Cover of a processor cold plate: PG25 at 3 bar, 4.5 bar proof, up to 60 °C. Datum: centre of its underside.

- Base: copper, 108 x 92 mm, R16, sealed on a 91 x 54 mm line. M2.5 threads at (±9, ±23.5, ±38; ±42) and (±49.5, ±8).
- Tie bosses, 5 x 2.4 mm, M2.5, at (±14, ±10.5), each in a 5 x 1.5 O-ring.
- Jet sheet, 86 x 49 x 0.3 mm: inlet inside a 1.5 mm cord on a 72 x 45 mm line centred at x = 4.5; outlet windows at x = -36. Hold it down.
- Pins 13.5 mm high at (-36, 9) and (33, 0).
- Two hose stems, 10 mm up, from (33.5, 19.5) along +y turned 4° towards -x, and half-turned. From there: 6.5 mm tip with 1.5 mm O-ring to 4.4, 8.5 mm body, 9.3 mm beyond 7.4. A 0.8 mm fork locks each at 6.9.
- A frame presses the roof, at 16.8 mm, with 1,000 N. Cups, 8.8 mm, hang to 1.2 mm at (±52, ±25) and (0, ±43).
- 4,000 a year.

So many rooms, posts and bores in one piece, 4,000 times a year, call for moulding. Glass-filled PPS stands the warm coolant. The underside is open, so the core draws straight down, and two slides form the stepped port bores. The part lies turned 4° in the mould to let them run square.

Inside, a 4 mm wall parts inlet from outlet. Roof and main walls are about 3 mm. Four posts share the frame's load with the walls, take the tie screws and clamp the jet sheet; 1.5 mm ribs lie just over the sheet against a backward surge. Pips in the inner groove pinch the ring, so it stays put while the cover is turned over.

Each port stands in a sunk corner of the roof. Its 8.7 mm bore squeezes the O-ring by 27%, and flares before the fork's slots so that they don't cut it. Outside, ribs stiffen the 2.8 mm deck, and flared notches in the rim pass the cups.

CAD program (CadQuery, mm):

```python
"""Housing."""

from math import radians, sqrt, tan
import cadquery as cq

corner_x, corner_y, middle_y = 52, 25, 43  # SP5 six-screw pattern to the nearest millimetre
mounts = [(0, middle_y), (0, -middle_y), (-corner_x, corner_y), (corner_x, -corner_y),
          (-corner_x, -corner_y), (corner_x, corner_y)]  # in the order of tightening
module = (108, 92, 16)
rim_screw_xs, rim_screw_y = (9, 23.5, 38), 42
end_screw_x, end_screw_y = 49.5, 8  # two screws under each bar of the frame
module_screws = [(side * x, y) for y in (rim_screw_y, -rim_screw_y) for side in (-1, 1) for x in rim_screw_xs]
module_screws += [(side * end_screw_x, side * y) for side in (1, -1) for y in (-end_screw_y, end_screw_y)]
screw_l = 8
screw_hole = 2.9
tie_x, tie_y = 14, 10.5
ties = [(-tie_x, -tie_y), (-tie_x, tie_y), (tie_x, tie_y), (tie_x, -tie_y)]
boss_d = 5
boss_h = 2.4
boss_play = 0.3
tie_bite = 3.8
washer_t = 0.5
post_d = 10.6
post_hole = 8.6
tie_gland = 1.15
tie_well = 6.5
washer_h = boss_h + screw_l - tie_bite - washer_t
side_y = 21
jet_plate, jet_t, jet_play, jet_recess = (86, 49, 6), 0.3, 0.3, 0.35
inner_seal = (72, 45, 5.5)
inner_groove_w = 2
inner_groove_depth = 1.1
inner_seal_x = 4.5
pip_d, pip_gap, pip_pitch = 1.5, 1.3, 26  # pairs of pips pinch the inner ring, so that it stays in its groove face down
core_draft, side_draft, wall_draft, wall = 0.6, 1, 3, 3
ledge_t, deck_t, rim_h, step_h, roof_h = 2, 2.8, 3.5, 6.5, 16.8
rim, trough, plenum, roof_edge = (104, 89.5, 14.5), (94, 77, 10), (84, 47, 4), 1
blend = 1  # inside corners
well_x, well_y, well_size, well_r = 23.5, 13, 30, 2  # the sunk corner in which a dome stands
rib_t, rib_pitch, ribs, first_rib, side_gusset, end_gusset = 1.5, 7.5, 9, -37.5, (5, 5), (5, 9)  # gussets: run and rise
end_rib_ys = (-18, -11, -4.5, 4.5, 11, 18)
pocket_xs, pocket, pocket_depth = (-30.75, 16.25, 30.75), (8, 2.5, 0.5), 1.5
notch_w, notch_depth, notch_flare, notch_r = 18, 10, 30, 4
divider_x, divider_t = inner_seal_x - inner_seal[0] / 2, 4  # parts the outlet chamber from the plenum
chamber = (5.5, inner_seal[1] - divider_t, 2)
keeper_x, keeper_l, keeper_gap = 2, 54, 6  # ribs over the jet plate; air and coolant pass at their ends and gaps
port_x, port_y, port_h, port_angle = 33.5, 19.5, 10, 4
dome_r, neck_r, neck_l, barrel_l, collar_r, port_l = 7.3, 5.5, 8, 5, 6.3, 10
socket_d, socket_mouth, socket_floor, pilot_d, pilot_floor, throat_d = 8.7, 9.5, 2.2, 6.6, 0.8, 5.5
lead_from, lead_to = 4.6, 5.8  # the O-ring passes the fork's slots before it is squeezed
vault_w, vault_l, vault_h = 6.5, 15, 13  # joins the port to the top of its room
fork_at = 6.9
fork_t = 0.8
fork_r = 7.5
fork_drop = 5
fork_play = 0.2
tip_d = 6.5
half_turn = cq.Location((0, 0, 0), (0, 0, 1), 180)
inlet = cq.Location((port_x, port_y, port_h), (0, 0, 1), port_angle)  # a port lies along its own y
ports = [inlet, half_turn * inlet]


def grown(size, by):
    """The sizes of a rounded rectangle, offset."""
    return size[0] + 2 * by, size[1] + 2 * by, size[2] + by


def rounded(length, width, radius):
    """A rounded rectangle."""
    return cq.Sketch().rect(length, width).vertices().fillet(radius).reset()


def flared(length, width, height, angle):
    """A block that widens upward on all four sides."""
    spread = 2 * height * tan(radians(angle))
    return (cq.Workplane().rect(length, width)
            .workplane(offset=height).rect(length + spread, width + spread)
            .loft(ruled=True))


def wells(grow, floor):
    """The two corners of the plenum that are sunk for the domes."""
    well = (cq.Workplane(origin=(well_x + well_size / 2, well_y + well_size / 2, roof_h))
            .placeSketch(rounded(*grown((well_size, well_size, well_r), grow)))
            .extrude(floor - roof_h, taper=side_draft)
            .faces("<Z").edges().fillet(blend + grow / 2))
    return well.union(well.rotate((0, 0, 0), (0, 0, 1), 180))


def dome():
    """A port from outside: round above its axis, and drafted down to the deck."""
    floor = deck_t - port_h
    slope = tan(radians(side_draft))
    spread = -floor * slope
    r, shoulder = dome_r + spread, barrel_l + spread * tan(radians(22.5))
    tower = (cq.Workplane(origin=(0, 0, floor))
             .moveTo(r, 0).lineTo(r, shoulder).lineTo(r - 2, shoulder + 2)
             .lineTo(2 - r, shoulder + 2).lineTo(-r, shoulder).lineTo(-r, 0)
             .threePointArc((0, -r), (r, 0)).close()
             .extrude(-floor, taper=side_draft))
    for half, reach in ((collar_r, -port_l - 1), (neck_r, neck_l)):
        tower = tower.union(
            cq.Workplane("XZ")
            .polyline([(-half, 0), (half, 0), (half + spread, floor), (-half - spread, floor)]).close()
            .extrude(reach))
    top = (cq.Workplane()
           .moveTo(0, port_l + 1).lineTo(collar_r, port_l + 1).lineTo(collar_r, barrel_l + 1)
           .lineTo(dome_r, barrel_l).lineTo(dome_r, 0)
           .tangentArcPoint((neck_r, -sqrt(dome_r ** 2 - neck_r ** 2)), relative=False)
           .lineTo(neck_r, -neck_l).lineTo(0, -neck_l).close()
           .revolve(180, (0, 0, 0), (0, -1, 0)))
    mouth = (cq.Workplane("YZ")
             .polyline([(-port_l, -port_h), (port_l + port_h * slope, -port_h),
                        (port_l - port_h * slope, port_h), (-port_l, port_h)]).close()
             .extrude(port_l, both=True))
    return tower.union(top).intersect(mouth)


def port_bore(reach=1):
    """The stepped socket for a fitting's stem and O-ring, drawn on past its mouth by reach."""
    return (cq.Workplane()
            .polyline([(0, -vault_w / 2), (throat_d / 2, -vault_w / 2), (throat_d / 2, pilot_floor),
                       (pilot_d / 2, pilot_floor), (pilot_d / 2, socket_floor), (socket_d / 2, socket_floor),
                       (socket_d / 2, lead_from), (socket_mouth / 2, lead_to), (socket_mouth / 2, port_l + reach),
                       (0, port_l + reach)]).close()
            .revolve(360, (0, 0, 0), (0, 1, 0)))


def rooms():
    """Inlet plenum and outlet chamber, both open below."""
    inlet_room, outlet_room = [
        cq.Workplane(origin=(x, 0, 0)).placeSketch(rounded(*size))
        .extrude(roof_h - wall, taper=side_draft)
        .faces(">Z").edges().fillet(blend)
        for x, size in ((inner_seal_x, grown(inner_seal, -divider_t / 2)),
                        (divider_x - (divider_t + chamber[0]) / 2, chamber))]
    hollow = inlet_room.union(outlet_room).cut(wells(wall, step_h - wall))
    vault = cq.Workplane().slot2D(vault_l, vault_w, 90).extrude(vault_h, taper=side_draft)
    divider = flared(divider_t, plenum[1], vault_h, side_draft).translate((divider_x, 0, 0))
    for port in ports:
        place = port * cq.Location((0, -vault_l / 2, -port_h))
        hollow = hollow.union(cq.Workplane(obj=vault.val().moved(place)).cut(divider))
    return hollow


def post():
    """A tie's post, whose rim clamps the jet plate on the base."""
    ceiling = roof_h - wall
    r = post_d / 2 + (ceiling - jet_t) * tan(radians(core_draft))
    column = (cq.Workplane("XZ")
              .polyline([(0, jet_t), (post_d / 2, jet_t), (r, ceiling), (r + 2 * blend, ceiling),
                         (r + 2 * blend, ceiling + blend), (0, ceiling + blend)]).close()
              .revolve(360, (0, 0, 0), (0, 1, 0)))
    foot = cq.selectors.BoxSelector((-r - 0.5, -r - 0.5, ceiling - 0.1), (r + 0.5, r + 0.5, ceiling + 0.1),
                                    boundingbox=True)
    return column.edges(foot).fillet(blend)


def keepers():
    """Ribs from the plenum's roof: they hold the jet plate down against a backward surge, and tie the posts to the walls."""
    height = roof_h - wall
    webs = flared(keeper_l, rib_t, height, core_draft).translate((keeper_x, 0, jet_recess))
    leg = flared(rib_t, side_y - tie_y, height, core_draft)
    for side in (-1, 1):
        start, end = side * keeper_gap / 2, keeper_x + side * keeper_l / 2
        row = flared(abs(end - start), rib_t, height, core_draft)
        for s in (-1, 1):
            webs = webs.union(row.translate(((start + end) / 2, s * tie_y, jet_recess)))
            webs = webs.union(leg.translate((side * tie_x, s * (side_y + tie_y) / 2, jet_recess)))
    return webs


def seal_groove():
    """The inner ring's groove, with its pips."""
    length, width, _ = inner_seal
    outer, inner = [
        cq.Workplane().placeSketch(rounded(*grown(inner_seal, by))).extrude(inner_groove_depth)
        for by in (inner_groove_w / 2, -inner_groove_w / 2)]
    offsets = [-(pip_gap + pip_d) / 2, (pip_gap + pip_d) / 2]
    pips = [(x, s * width / 2 + d) for x in (-pip_pitch, 0, pip_pitch) for s in (-1, 1) for d in offsets]
    pips += [(s * length / 2 + d, y) for y in (-pip_pitch / 2, pip_pitch / 2) for s in (-1, 1) for d in offsets]
    return outer.cut(inner).cut(cq.Workplane().pushPoints(pips).circle(pip_d / 2).extrude(inner_groove_depth))


def fork_slots():
    """Two slots down the sides of a port, for the legs of its fork."""
    slot = flared(fork_r - tip_d / 2, fork_t + fork_play, fork_drop + fork_r, core_draft)
    x = (fork_r + tip_d / 2) / 2
    return (slot.translate((x, fork_at, -fork_drop - fork_play))
            .union(slot.translate((-x, fork_at, -fork_drop - fork_play))))


def rib(start, end, gusset):
    """A deck rib along y, from a gusset at the plenum's wall to the rim."""
    web = (cq.Workplane("YZ")
           .polyline([(start - 1, deck_t), (end + 1, deck_t), (end + 1, rim_h), (start + gusset[0], rim_h),
                      (start - 1, rim_h + gusset[1])]).close()
           .extrude(rib_t, both=True))
    drafted = (cq.Workplane(origin=(0, (start + end) / 2, deck_t))
               .rect(rib_t, end - start + 6)
               .extrude(rim_h + gusset[1] - deck_t, taper=wall_draft))
    return web.intersect(drafted)


housing = cq.Workplane().placeSketch(rounded(*module)).extrude(ledge_t, taper=wall_draft)
housing = housing.union(
    cq.Workplane(origin=(0, 0, ledge_t)).placeSketch(rounded(*rim)).extrude(rim_h - ledge_t, taper=wall_draft))
housing = housing.cut(
    cq.Workplane(origin=(0, 0, deck_t)).placeSketch(rounded(*trough)).extrude(rim_h - deck_t))
housing = housing.union(
    cq.Workplane(origin=(0, 0, deck_t)).placeSketch(rounded(*plenum)).extrude(roof_h - deck_t, taper=wall_draft))
housing = housing.faces(">Z").edges().fillet(roof_edge)
plenum_foot = cq.selectors.BoxSelector((-plenum[0] / 2 - 1, -plenum[1] / 2 - 1, deck_t - 0.1),
                                       (plenum[0] / 2 + 1, plenum[1] / 2 + 1, deck_t + 0.1))
housing = housing.edges(plenum_foot).fillet(blend)

side_rib = rib(plenum[1] / 2, trough[1] / 2, side_gusset)
end_rib = rib(plenum[0] / 2, trough[0] / 2, end_gusset)
for angle in (0, 180):
    for i in range(ribs):
        web = side_rib.translate((first_rib + i * rib_pitch, 0, 0))
        housing = housing.union(web.rotate((0, 0, 0), (0, 0, 1), angle))
    for y in end_rib_ys:
        web = end_rib.translate((y, 0, 0))
        housing = housing.union(web.rotate((0, 0, 0), (0, 0, 1), angle + 90))
housing = housing.cut(wells(0, step_h))  # the gusset beside each dome ends at the step

tower = dome().val()
for port in ports:
    housing = housing.union(cq.Workplane(obj=tower.moved(port)))
housing = housing.cut(rooms()).union(keepers())
bore, slots = port_bore().val(), fork_slots().val()
for port in ports:
    housing = housing.cut(cq.Workplane(obj=bore.moved(port)))
    housing = housing.cut(cq.Workplane(obj=slots.moved(port)))

housing = housing.cut(cq.Workplane().placeSketch(rounded(*grown(jet_plate, jet_play))).extrude(jet_recess))
housing = housing.cut(seal_groove().translate((inner_seal_x, 0, jet_recess)))

column = post()
for x, y in ties:
    housing = housing.union(column.translate((x, y, 0)))
for d, depth in ((post_hole, tie_gland), (boss_d + boss_play, boss_h + boss_play), (screw_hole, roof_h)):
    housing = housing.cut(cq.Workplane().pushPoints(ties).circle(d / 2).extrude(depth))
well_h = roof_h - washer_h
for x, y in ties:
    housing = housing.cut(cq.Workplane(obj=cq.Solid.makeCone(
        tie_well / 2, tie_well / 2 + well_h * tan(radians(core_draft)), well_h, cq.Vector(x, y, washer_h))))

housing = housing.cut(
    cq.Workplane(origin=(0, 0, rim_h))
    .pushPoints([(s * x, s * rim_screw_y) for s in (1, -1) for x in pocket_xs])
    .placeSketch(rounded(*pocket)).extrude(-pocket_depth))

# flared notches pass the cups
spread = rim_h * tan(radians(wall_draft))
notch = (cq.Sketch()
         .trapezoid(notch_w + 2 * spread / tan(radians((90 - notch_flare) / 2)), notch_depth + 2 * spread,
                    90 - notch_flare)
         .vertices(">Y").fillet(notch_r + spread).reset())
cutter = cq.Workplane(origin=(0, 0, rim_h)).placeSketch(notch).extrude(-rim_h, taper=wall_draft)
for x, y in mounts:
    angle = (90 if x > 0 else -90) if x else (180 if y > 0 else 0)
    housing = housing.cut(cutter.rotate((0, 0, 0), (0, 0, 1), angle).translate((x, y, 0)))

housing = housing.cut(cq.Workplane().pushPoints(module_screws).circle(screw_hole / 2).extrude(roof_h))

result = housing
```
